Hub of a swinging arm that carries one drive wheel of a robot. The arm's plate is fixed to it, and it swings on a fixed shaft. Distances are along the shaft, from the face of the chassis boss.

- Shaft: 20 mm. A retaining washer sits at 60 mm.
- Bearings: two flanged plain bushes, 23 mm outside and 20 mm long, with flanges of 30 x 1.5 mm, one from each end.
- Arm plate: 8 mm structural steel, from 41 to 49 mm, with a 32.3 mm hole. It must sit square to the shaft.
- Motion: 6 degrees up and 3.5 down, over every door sill.
- Load: with half the robot on one wheel, a tilting moment of about 22 N m across the shaft. The radial load is small.
- End play of about 1 mm in all.
- Make 800 a year.

Tilting is what matters here, so the bushes should stand far apart. Between boss and washer there are 60 mm. Two flanges take 3 mm and the play 1 mm, which leaves a sleeve of 56 mm. The bushes' middles are then 36 mm apart, and 22 N m puts about 610 N on each. Over 20 x 20 mm that is 1.5 MPa.

I turn it from S235 bar, which welds to the arm's plate. The body is 38 mm across and steps down to 32 mm at 39 mm from its inner end. The plate slides over the step and stops at the shoulder, which sets its place and squares it for welding. The spigot goes on 9 mm beyond the plate and leaves room for a weld there too.

The 23 mm bore runs straight through, so both bush seats can be finished in one pass. That has to wait for the welding, because the outer seat lies under the plate and its welds, which draw the thin wall in. I turn the bore to 22.7 mm and ream it right through to 23 H7 once the plate is welded on, before the bushes go in. The bore's ends are chamfered for pressing in. The walls are 7.5 mm and 4.5 mm.

The part in FreeCAD (millimetres):

```python
"""Rocker sleeve, along z. Its inner end is at z = 0, 2 mm from the face of the chassis boss; WEB_X and SLEEVE_X count from the robot's middle."""

import FreeCAD as App
import Part
from FreeCAD import Vector

WEB_X = 194
SLEEVE_D = 38
SLEEVE_L = 56
SLEEVE_STEP = 32
SLEEVE_X = 155
BUSH_D = 23


def turned(*outline):
    """Revolves an outline of (radius, z) about z."""
    points = [Vector(r, 0, z) for r, z in outline]
    half = Part.Face(Part.makePolygon(points + points[:1]))
    return half.revolve(Vector(0, 0, 0), Vector(0, 0, 1), 360)


step, inner = WEB_X - SLEEVE_X, BUSH_D / 2
sleeve = turned((inner + 0.5, 0), (SLEEVE_D / 2 - 1, 0), (SLEEVE_D / 2, 1), (SLEEVE_D / 2, step), (SLEEVE_STEP / 2, step), (SLEEVE_STEP / 2, SLEEVE_L - 1),
                (SLEEVE_STEP / 2 - 1, SLEEVE_L), (inner + 0.5, SLEEVE_L), (inner, SLEEVE_L - 0.5), (inner, 0.5))

result = sleeve
Part.show(result)
```
